Close the top of a robot's moving head and anchor its cable there. The part is in full view and should match the white covers.

Datum: middle of the head plate's rear face at its top edge; x right, y rearward, z up, mm.

- Head plate: 8 thick, two M4 threads in its top edge at x −18 and 30, y −4
- Front cover, inside: sides at x ±56.8; front corners at (±56.8, −50.1), straight to (±50, −51.9), then an arc with its tip at y −58.5
- Rear cover, inside face at y 63.8: two M3 screws at x ±35, z 3
- Cable gland on an adapter with an M20 x 1.5 thread, 5 long, at (36, 22)

The gland stands 134 high, and the moving cable tugs at its tip with about 10 N in any direction. 400 a year.

The cable's tug puts 10 x 134 = 1,340 N·mm into the M20 thread. Sheet of 1.2 mm, as in the covers, would give the thread less than one turn and would flex. A 6 mm plate gives the adapter's 5 mm thread more than three turns and holds it without a nut inside the head.

Six millimetres also lets the rear cover's M3 screws go straight into the rear edge, with 1.5 mm of metal above and below each.

The plate follows the covers' inside with 0.3 mm of air at the sides and front, and meets the rear cover directly. That makes it 113 x 122 mm. The bowed outline is milled from flat bar along with the holes; at 400 a year no tool would pay for so simple a shape.

Two countersunk M4 screws hold it to the head plate and leave the top smooth. It is powder coated white like the covers.

CAD program (FreeCAD, mm):

```python
"""Head top."""

import math
import FreeCAD as App
import Part
from FreeCAD import Vector

SHEET = 1.21
BEND = 2 * SHEET
THREAD_PITCH = {3: 0.5, 4: 0.7, 5: 0.8, 6: 1, 20: 1.5}
CLEARANCE = {3: 3.4, 4: 4.5, 5: 5.5, 6: 6.6}
GLAND_D = 20
HEAD_W = 116
HEAD_REAR = 65
HEAD_FRONT = -51
BOW_ANGLE = 15
BOW_FLAT = 8
PLATE_T = 8
TOP_T = 6
TOP_SCREW_X = (-18, 30)
REAR_TOP_X = 35
HEAD_GLAND = (36, 22)
FRONT = Vector(0, -1, 0)
DOWN = Vector(0, 0, -1)


def tan(angle):
    return math.tan(math.radians(angle))


def polar(r, angle):
    return r * math.cos(math.radians(angle)), r * math.sin(math.radians(angle))


def across(size, about=0):
    return about - size / 2, about + size / 2


def drill(shape, points, way, d, depth):
    return shape.cut([Part.makeCylinder(d / 2, depth, Vector(*p), way) for p in points])


def tap(shape, points, way, m, depth, through=False):
    """Tapped holes; a blind one is drilled two pitches deeper than its thread."""
    shape = drill(shape, points, way, m, depth)
    if not through:
        shape = drill(shape, points, way, m - THREAD_PITCH[m], depth + 2 * THREAD_PITCH[m])
    return shape


def countersink(shape, points, way, m, depth):
    shape = drill(shape, points, way, CLEARANCE[m], depth)
    return shape.cut([Part.makeCone(1.12 * m, m / 2, 0.62 * m, Vector(*p), way) for p in points])


def head_outline(inset, rear):
    """The head seen from above: flat sides, and a front that bows between two short flats."""
    half, flat = HEAD_W / 2, polar(BOW_FLAT, BOW_ANGLE)
    radius = (half - flat[0]) / math.sin(math.radians(BOW_ANGLE))
    centre = HEAD_FRONT - flat[1] + polar(radius, BOW_ANGLE)[0]
    corner = HEAD_FRONT + inset * tan((90 - BOW_ANGLE) / 2)
    side = half - inset

    def bow(angle):
        y, x = polar(radius - inset, angle)
        return Vector(x, centre - y, 0)

    # rounded corner between the short flat and the side
    bend = max(BEND - inset, 1)
    setback = bend * tan((90 - BOW_ANGLE) / 2)
    along = polar(setback, BOW_ANGLE)
    middle = polar(bend, (90 - BOW_ANGLE) / 2)
    right = [
        bow(BOW_ANGLE),
        Vector(side - along[0], corner - along[1], 0),
        Vector(side - bend + middle[0], corner + setback - middle[1], 0),
        Vector(side, corner + setback, 0),
        Vector(side, rear, 0),
    ]
    left = [Vector(-p.x, p.y, 0) for p in right]

    edges = [
        Part.Arc(left[0], bow(0), right[0]).toShape(),
        Part.LineSegment(right[0], right[1]).toShape(),
        Part.Arc(right[1], right[2], right[3]).toShape(),
        Part.LineSegment(right[3], right[4]).toShape(),
        Part.LineSegment(right[4], left[4]).toShape(),
        Part.LineSegment(left[4], left[3]).toShape(),
        Part.Arc(left[3], left[2], left[1]).toShape(),
        Part.LineSegment(left[1], left[0]).toShape(),
    ]
    return Part.Face(Part.Wire(edges))


top = head_outline(SHEET + 0.3, HEAD_REAR - SHEET).extrude(Vector(0, 0, TOP_T))
top = countersink(top, [(x, -PLATE_T / 2, TOP_T) for x in TOP_SCREW_X], DOWN, 4, TOP_T)
top = tap(top, [(*HEAD_GLAND, TOP_T)], DOWN, GLAND_D, TOP_T, through=True)
top = tap(top, [(x, HEAD_REAR - SHEET, TOP_T / 2) for x in across(2 * REAR_TOP_X)], FRONT, 3, 6)

result = top
Part.show(result)
```
